- Carries a rubber tyre on a gearmotor's shaft; 4 a year, too few for a mould.
- Datum: the gearmotor's face, with distances outward along the shaft.
- Shaft: 2.98 mm across, 2.49 mm over its flat, ending at 9.3 mm; the flat starts at 0.9 mm.
- A bracket round the gearbox reaches out to 0.5 mm and must not be touched.
- Tyre: 12 mm wide, centred at 7.5 mm, free bore 19.7 mm. A bead 1.8 mm wide and 0.5 mm high runs round the middle of its bore.
- Torque up to 0.04 N m, speed up to 4,200 rpm.
- The wheel has to come off again without prising against the gearbox.

Light weight and grip on a small D shaft are what matter here. PA6 bar is turned to 21 mm, which stretches the tyre by 1.3 mm and keeps it tight at speed. A groove 2 mm wide and 0.5 mm deep takes the bead.

The inner side is hollowed 8.5 mm deep, leaving a 1.5 mm rim, a 7 mm boss and a 3.5 mm outer wall. The rim's inner face is 1 mm clear of the bracket.

The D bore is milled, 0.06 mm under the shaft's size for a press fit, with relief at both ends of the flat where the cutter runs out. At 0.04 N m the pressure on the flat peaks at about 15 MPa, well within PA6. The bore's floor stops on the shaft's end, which sets the wheel's position without measuring.

A 1.9 mm hole through the outer face lets a pin push on the shaft, so the wheel comes off with no load on the gearbox.

CAD program (FreeCAD, mm):

```python
"""Wheel hub. Origin in the inner face, +z outward. It is pressed on until the floor of its bore meets the shaft's end."""

import math
import FreeCAD as App
import Part
from FreeCAD import Vector

LEAD_IN = 0.3
SHAFT_D = 3
SHAFT_FLAT = 2.5
SHAFT_L = 9.3
SHAFT_UNDER = 0.02  # the shaft is ground this much under its size
TYRE_W = 12
GROOVE_W = 2
GROOVE_DEPTH = 0.5
HUB_D, HUB_RIM_BORE, HUB_RECESS, HUB_HOLE = 21, 18, 8.5, 1.9
HUB_BOSS_D, HUB_BOSS_Z, HUB_GRIP, HUB_RELIEF_R = 7, 0.8, 0.06, 0.8  # the grip is the press fit of its D bore on the shaft
WHEEL_Y = 72  # inner face; this and MOTOR_FACE_Y are measured from the middle between the two wheels, so the origin lies 1.5 mm out from the gearmotor's face
MOTOR_FACE_Y = 70.5
HUB_BORE, HUB_FLAT = SHAFT_D - SHAFT_UNDER - HUB_GRIP, SHAFT_FLAT - (SHAFT_D + HUB_GRIP) / 2  # the flat from the axis
HUB_SEAT = MOTOR_FACE_Y + SHAFT_L - WHEEL_Y  # the shoulder that the shaft's end stops on


def hub_bore():
    """For the 3 mm D shaft, flat at +y; the cutter runs out at both ends of the flat."""
    half_flat = math.sqrt((HUB_BORE / 2) ** 2 - HUB_FLAT ** 2)
    mid = HUB_FLAT - HUB_RELIEF_R
    low = mid - HUB_RELIEF_R
    end = half_flat + HUB_RELIEF_R
    bore = Part.makeCylinder(HUB_BORE / 2, HUB_SEAT)
    bore = bore.cut(Part.makeBox(HUB_BORE, HUB_BORE, HUB_SEAT, Vector(-HUB_BORE / 2, mid, 0)))
    slot = Part.Wire([
        Part.makeLine(Vector(-half_flat, low, 0), Vector(half_flat, low, 0)),
        Part.Arc(Vector(half_flat, low, 0), Vector(end, mid, 0), Vector(half_flat, HUB_FLAT, 0)).toShape(),
        Part.makeLine(Vector(half_flat, HUB_FLAT, 0), Vector(-half_flat, HUB_FLAT, 0)),
        Part.Arc(Vector(-half_flat, HUB_FLAT, 0), Vector(-end, mid, 0), Vector(-half_flat, low, 0)).toShape(),
    ])
    return bore.fuse(Part.Face(slot).extrude(Vector(0, 0, HUB_SEAT))).removeSplitter()


mouth = HUB_BORE / 2 + LEAD_IN
hub = Part.makeCylinder(HUB_D / 2, TYRE_W)
hub = hub.cut(Part.makeCylinder(HUB_HOLE / 2, TYRE_W))  # a pin through it pushes the wheel off
hub = hub.makeChamfer(LEAD_IN, [e for e in hub.Edges if e.CenterOfMass.z > TYRE_W - 0.01])

recess = Part.makeCylinder(HUB_RIM_BORE / 2, HUB_RECESS)
boss = Part.makeCylinder(HUB_BOSS_D / 2, HUB_RECESS - HUB_BOSS_Z, Vector(0, 0, HUB_BOSS_Z))
hub = hub.cut(recess.cut(boss))

groove_base = Vector(0, 0, (TYRE_W - GROOVE_W) / 2)
groove = Part.makeCylinder(HUB_D / 2 + GROOVE_DEPTH, GROOVE_W, groove_base)
groove = groove.cut(Part.makeCylinder(HUB_D / 2 - GROOVE_DEPTH, GROOVE_W, groove_base))
hub = hub.cut(groove)

hub = hub.cut(Part.makeCone(mouth, 0, mouth, Vector(0, 0, HUB_BOSS_Z)))
hub = hub.cut(hub_bore())

result = hub
Part.show(result)
```
